An aircraft of up to 1,400 g stands upright on four feet. Two of them, which are this part, sit near the tips of its fins and keep it from tipping forward or back.

Each is glued into a vertical bore in the fin, 1.4 mm across. The mouth is 15 mm above level ground and the bore ends 40 mm above it. From the bore's axis the foot may reach up to 110 mm outward, away from the aircraft, and the further out it touches the ground the better the aircraft stands.

In a normal stance a foot carries up to 3.4 N. On landing it should give before the fin takes the blow, and spring back. It must slide over short grass without digging in. Make 200 a year.

Giving and springing back call for spring steel, and 1.2 mm wire suits the bore with room for glue. Two bends, a knee and a toe at 4 mm radius, make the whole part.

The leg fills 25 mm of the bore. At 9.5 mm above the ground it turns outward and slopes down over 56 mm to the toe. The last 9 mm lie flat, so the end doesn't dig in.

The sloping arm is the spring. With the short free leg above it, it gives about 3.6 mm per newton up to about 1.8 N, where its outer end lies flat on the ground. From there the arm rolls down onto the ground from the toe inward, and grows stiffer. At 3.4 N it has given about 7 mm and bears about 40 mm out from the bore's axis, with the knee still clear of the ground. The bending stress is then 3.4 x 40 / 0.17 = 800 MPa, well within spring wire. The knee is no stop, though: at 10 N the foot bears about 22 mm out and the stress is 10 x 22 / 0.17 = 1,300 MPa, so a much harder landing can bend it for good. It absorbs little energy, so a hard landing still reaches the fin.

The model, in CadQuery:

```python
"""Fin foot."""

import cadquery as cq

WIRE, WIRE_CHAMFER = 1.2, 0.2
SOCKET_TOP = 40
FOOT_R = 4
FIN_FOOT = [(0, 0, SOCKET_TOP), (0, 0, 9.5), (56, 0, WIRE / 2), (65, 0, WIRE / 2)]

path = cq.Wire.makePolygon(FIN_FOOT).fillet(FOOT_R)

wire = (
    cq.Workplane("XY", origin=FIN_FOOT[0])
    .circle(WIRE / 2)
    .sweep(path)
    .faces("%PLANE")
    .edges()
    .chamfer(WIRE_CHAMFER)
)

result = wire
```
